- Lever of a foot pump that raises a plastering machine on its jacks. 300 a year.
- Datum: the pivot, a fixed 6 mm pin across a slot 8.6 mm wide in the pump's post. Distances run back toward the operator, and up.
- The slot's floor, 9 mm below the pin, is there to stop the lever at the top of its stroke. It starts 1 mm in front of the pin; behind that the slot goes 14 mm below the pin, to clear the lever as it swings down.
- The pump's plunger has a domed top, 12 mm wide, 27 mm back and 12 mm down. A spring holds it up; the lever pushes it down 10 mm in 18° of swing.
- A tread plate, 46 mm wide and 58 mm long, has the middle of its underside 149 mm back and 34 mm up. It rises away from the machine at 40°.
- For the first 82 mm back, stay within 35 mm above the pin.
- Load: 350 N in use, 1 kN if someone stands on the tread.

Standing on the tread is the worst case. The plunger acts as the fulcrum, 122 mm from the tread's middle, so the lever sees 1 kN × 122 mm = 122 N·m there. I make it a flat plate on edge, 8 mm thick to suit the slot and 23 mm deep over the plunger. Its modulus is 705 mm³ and the stress 173 MPa. S355 carries that with a factor of two. In use it is 61 MPa.

A plate on edge needs only a laser cut. The bore is reamed to 6.1 mm for the pin.

The arm tapers to 19 mm depth at the machine's back edge, then turns up into a 47 mm seat at 40°, to which the tread is welded. Its top stays 11 mm above the pin inside the machine. In front of the pin a small heel reaches down 9 mm and lands on the slot's floor, so the lever needs no other stop.

The model, in build123d:

```python
"""Pedal lever. Drawn in the machine's axes, not from the pivot: z is the height above the floor, -y runs back toward the operator, and the pivot lies at PEDAL_PIVOT (y, z)."""

from math import cos, radians, sin
from build123d import *

REAR = -195
PLUNGER_Y = -140
PLUNGER_TOP = 228
PEDAL_PIVOT = (-113, 240)
PEDAL_T = 8
PEDAL_BORE = 6.1
TREAD = (46, 58)
TREAD_AT = (-262, 274)
TREAD_SLOPE = 40


def outline(*points, r=0, mode=Mode.ADD):
    """A polygon in the open sketch, its corners rounded to r."""
    turn = sum(a[0] * b[1] - a[1] * b[0] for a, b in zip(points, points[1:] + points[:1]))
    face = Face(Wire.make_polygon(points if turn > 0 else points[::-1]))
    add(face.fillet_2d(r, face.vertices()) if r else face, mode=mode)


def pierce(points, d):
    with Locations(*points):
        Circle(d / 2, mode=Mode.SUBTRACT)


def polar(r, angle, centre=(0, 0)):
    return (centre[0] + r * cos(radians(angle)), centre[1] + r * sin(radians(angle)))


y, z = PEDAL_PIVOT
seat = [polar(r, 180 - TREAD_SLOPE, TREAD_AT) for r in (-TREAD[1] / 2, 18)]
with BuildPart() as part:
    with BuildSketch(Plane.YZ):
        outline((y + 6, z + 7), (PLUNGER_Y, z + 11), (REAR, z + 11), *seat, (seat[1][0] - 4, seat[1][1] - 6), (seat[0][0], z), (REAR, PLUNGER_TOP + 4), (PLUNGER_Y - 20, PLUNGER_TOP), (y - 14, PLUNGER_TOP), (y - 6, z - 7), (y + 6, z - 9), r=1)
        pierce([PEDAL_PIVOT], PEDAL_BORE)
    extrude(amount=PEDAL_T / 2, both=True)

result = part.part
```
